A vacuum station's base shows through an opening in the left of its outer shell. This panel covers the base there. y runs rearward and z up from the floor, in mm.

- It lies on the base's flat wall, 2.4 thick, which begins at y 152.5.
- Holes in that wall set its place: 4.1 round at (242, 9); a slot 5 long in y and 4.1 high at (180, 9); 5 round at (180, 72) and (242, 52). All must be hidden.
- The shell's opening has a top edge that falls rearward at 18°, from z 94.1 at y 158 to z 64.5 at y 249, with a corner of radius 13. Its rear edge runs on down to y 250 at the floor.
- The shell's face stands 3.5 out from the wall at z 94 and 5.9 at z 2.2. The panel may stand 1 proud.
- The station's underside is at z 2.2.
- No load but hands and vacuum cleaners' knocks. 30,000 a year.

This is a cover that must sit evenly in a visible gap, so I mould it in ABS and let its edge follow the shell's opening 0.4 mm inside. It runs from y 158, on the flat part of the wall, and is 3.4 mm thick.

Twenty-four upright grooves, 1.8 mm wide and 1.7 mm deep, break up the face and leave 1.7 mm behind them. They run out at top and bottom and taper by 3°, so the mould opens straight off the face.

Four 4 mm pegs, 3 mm long, reach through the wall. The one in the round 4.1 mm hole sets the place. The one in the slot stops the panel turning: 0.1 mm of play over 62 mm is 0.09°. The other two stand free in their wide holes, so scatter between the mouldings can't keep the panel off. Each peg has a 1.6 mm core, which keeps its root from becoming a thick lump behind the face. The flat back leaves room for adhesive.

CAD program (CadQuery, mm):

```python
"""Left side panel."""

import math
import cadquery as cq

STATION_FRONT = 88
FOOT_H = 2.2
OVERHANG_Z, SKIRT_SLOPE, SKIRT_Y = 117.5, 18, 249
SIDE_PEGS = [(242, 9), (180, 9), (180, 72), (242, 52)]
PEG_D = 4


def tan(degrees):
    return math.tan(math.radians(degrees))


def skirt_z(y):
    return OVERHANG_Z - (y - STATION_FRONT + 2) * tan(SKIRT_SLOPE)


def side_opening(front, gap=0):
    """What the shell's skirt leaves open, seen from the side."""
    foot = FOOT_H * bool(gap)
    corner = (SKIRT_Y - gap, skirt_z(SKIRT_Y) - gap)
    points = [
        (front, foot),
        (SKIRT_Y + 1 - gap, foot),
        corner,
        (front, skirt_z(front) - gap),
    ]
    return (
        cq.Sketch()
        .polygon(points + points[:1])
        .vertices(cq.selectors.NearestToPointSelector((*corner, 0)))
        .fillet(13 - gap)
    )


front = 158
pitch = 3.6

panel = cq.Workplane("YZ").placeSketch(side_opening(front, 0.4)).extrude(3.4, taper=1)

grooves = [(front + pitch * (k + 0.8), 55) for k in range(int((SKIRT_Y - front - 3) / pitch))]
panel = panel.cut(
    cq.Workplane("YZ", origin=(3.4, 0, 0))
    .pushPoints(grooves)
    .rect(pitch / 2, 110)
    .extrude(-1.7, taper=3)
)

pegs = (
    cq.Workplane("YZ")
    .pushPoints(SIDE_PEGS)
    .circle(PEG_D / 2)
    .circle(1.6 / 2)
    .extrude(-3)
)

result = panel.union(pegs)
```
